- Hinge between a breaker's push link and its contact carrier.
- From the hinge's middle plane: two steel lugs with inner faces at 13 mm each side, 3 mm thick, with 8 mm holes.
- The moulded link between them is 18 mm wide with an 8 mm bore. It turns on the pin and floats 4 mm each way.
- Further plates stand 37.5 mm each side, with 8 mm holes in line with the lugs' holes, through which the pin goes in and out. Once it is in, nothing may touch them.
- Load: 650 N at each closing, and an estimated 1.6 kN at a fault's peak.
- It goes in last, once the plates and the link are in place, and must come out again with hand tools.
- Yearly need: 1,500.

The pin turns in both steel and abrasive moulding, so it needs a hard, smooth surface. I turn it from C45, harden it and grind it to 7.9 mm, which gives 0.1 mm of play in the 8 mm holes.

At 1.6 kN, with the link in the middle, each lug takes 800 N and the bending moment is 8 N m. On a 7.9 mm pin that is 165 MPa at most, so wear decides the steel rather than strength.

A clip at each end lets the pin come out to either side. The grooves are 6 mm at the root and 0.8 mm wide, and start 16.3 mm from the middle, 0.3 mm outside the lugs. A 2 mm land beyond each groove backs the clip. That makes the pin 38.2 mm long, well clear of the outer plates. The ends are chamfered 0.5 mm.

CAD program (build123d, mm):

```python
"""Link pin."""

from build123d import *

PIN_D = 7.9
PIN_CHAMFER = 0.5
CLIP_GROOVE = 6
CLIP_D = 12
GROOVE_W = 0.8
CLIP_LAND = 2
END_PLAY = 0.3
PLATE_T = 3
LUG_X = 13
UP = (Align.CENTER, Align.CENTER, Align.MIN)
LINK_GRIP = LUG_X + PLATE_T + END_PLAY


def ring(outside, bore, length):
    with BuildPart() as part:
        Cylinder(outside / 2, length, align=UP)
        Hole(bore / 2)
    return part.part


grip = LINK_GRIP
length = None
d = PIN_D

with BuildPart() as part:
    Cylinder(d / 2, length or 2 * (grip + GROOVE_W + CLIP_LAND))
    chamfer(part.edges().filter_by(GeomType.CIRCLE), PIN_CHAMFER)
    with Locations((0, 0, grip), (0, 0, -grip - GROOVE_W)):
        add(ring(CLIP_D, CLIP_GROOVE, GROOVE_W), mode=Mode.SUBTRACT)

result = part.part
```
